- Pins the fixed eye of a screw actuator into its fork on a spraying boom.
- Fork: two steel cheeks, 5 mm thick and 40 mm apart, with reamed 12 mm holes. The outer face of one cheek is the datum, and the far one lies 50 mm on.
- Eye: 39 mm wide, bore 12.1 mm.
- The actuator pushes and pulls with up to 6.8 kN, and swings 10° either way.
- The pin goes in from one side. It must come out in the field with hand tools, after seasons of copper and sulphur spray.
- Room beyond each outer face: 10 mm.
- 180 a year.

In double shear, 6.8 kN over two 12 mm sections is only 30 MPa. Bending is harder: with the load spread over the eye's width, it is 6.8 kN × (39 + 2 × 5) mm / 8 = 42 Nm, or about 250 MPa. Soft bar could yield at that, so the bar must be cold drawn, with a yield of at least 350 MPa. Corrosion decides the material. A rusted pin would not come out, so I use 303 stainless, which also turns freely.

The shank is 11.94 mm, to slide through 12 mm holes. A head 18 mm across and 4 mm thick stops it at the datum face. At the other end a groove, 10 mm across at its root, takes a spring clip. It starts 50.6 mm from the head, so the clip goes on with 0.6 mm to spare. The shank ends 56 mm from the head, inside the room allowed, with a 1 mm chamfer to find the holes. A lathe makes it complete from 20 mm bar.

The model, in CadQuery:

```python
"""Short clevis pin."""

import cadquery as cq

CHEEK_T = 5
LUG_FORK = 40
CLEVIS_D = 12


def turned(profile):
    """Revolves (radius, z) corners about z."""
    return cq.Workplane("XZ").polyline(profile).close().revolve(360, (0, 0), (0, 1))


def turned_groove(d, z0, z1):
    return turned([(d / 2, z0), (d, z0), (d, z1), (d / 2, z1)])


LUG_GRIP = LUG_FORK + 2 * CHEEK_T
CLIP_D, CLIP_T, CLIP_GAP = 10, 1.2, 0.6  # DIN 6799


def clevis_pin_profile(grip):
    r, end = CLEVIS_D / 2 - 0.03, grip + 6
    return [(0, -4), (8.5, -4), (9, -3.5), (9, 0), (r, 0), (r, end - 1), (r - 1, end), (0, end)]


def clip_groove(grip):
    return CLIP_D, grip + CLIP_GAP, grip + CLIP_GAP + CLIP_T + 0.05


def clevis_pin(grip):
    return turned(clevis_pin_profile(grip)).cut(turned_groove(*clip_groove(grip)))


result = clevis_pin(LUG_GRIP)
```
